- Closes the rear window of a turntable's housing and carries the earth terminals and the encoder's backup cell. Datum: the window's centre.
- Window: 90 x 120 mm, upright. M5 threads in the wall at ±55 mm across, ±70 mm up.
- Outside: a terminal block, 30 x 20 mm, at 10 mm above centre, and a round terminal of 26 mm at 35 mm below. Each has one M6 stud that goes through to a nut inside.
- Inside: a cell box, flange 78 x 20 mm, 38 mm above centre, held by two M3 screws at ±34 mm. They come from inside and must not need nuts.
- The terminals need metal contact with the plate.
- Loads are a cable's tug and a hand on the terminals.
- 200 a year.

A flat plate does all of this. It is 130 x 160 mm, so it laps the window by 20 mm on every side and has its screw holes 10 mm in from the edge.

Thickness comes from the cell box. Its M3 screws thread into the plate, and 3 mm gives them six turns of 0.5 mm pitch. That is also stiff enough for a tug on the terminals.

The M6 studs get 6.6 mm clearance holes on the centreline, 45 mm apart, which leaves 22 mm between the two terminals' bodies. The cover screws get 5.5 mm holes, and the corners 2 mm radii.

I laser-cut it from DC01 sheet, tap the two M3 in a jig and powder-coat it. The coat would insulate, so the earth points are masked. It would also clog the M3 threads, so these are plugged.

The part in build123d (millimetres):

```python
"""Rear plate."""

from build123d import *

CLEAR = {3: 3.4, 4: 4.5, 5: 5.5, 6: 6.6, 8: 9, 10: 11, 14: 15}
COVER_M = 5
COVER_EDGE = 10
PLATE_T = 3
PLATE_R = 2
REAR_W = 130
REAR_H = 160


def cover_screws(w, h, across, up):
    """Places round a cover's rim: so many across, so many up."""
    a, b = w / 2 - COVER_EDGE, h / 2 - COVER_EDGE
    return [(a * (2 * i / (across - 1) - 1), b * (2 * j / (up - 1) - 1)) for j in range(up) for i in range(across) if i in (0, across - 1) or j in (0, up - 1)]


REAR_SCREWS = cover_screws(REAR_W, REAR_H, 2, 2)
EARTH_BLOCK_Y, EARTH_POST_Y, EARTH_M = 10, -35, 6
CELL_Y = 38
CELL_M = 3
CELL_SCREWS = [(34, 0), (-34, 0)]
REAR_THREADS = [(x, y + CELL_Y, CELL_M) for x, y in CELL_SCREWS]
EARTH_HOLES = [(0, EARTH_BLOCK_Y), (0, EARTH_POST_Y)]

with BuildPart() as plate:
    with BuildSketch():
        RectangleRounded(REAR_W, REAR_H, PLATE_R)
        with Locations(*REAR_SCREWS):
            Circle(CLEAR[COVER_M] / 2, mode=Mode.SUBTRACT)
        with Locations(*EARTH_HOLES):
            Circle(CLEAR[EARTH_M] / 2, mode=Mode.SUBTRACT)
    extrude(amount=PLATE_T)
    for x, y, m in REAR_THREADS:
        with Locations((x, y)):
            Hole(m / 2)

result = plate.part
```
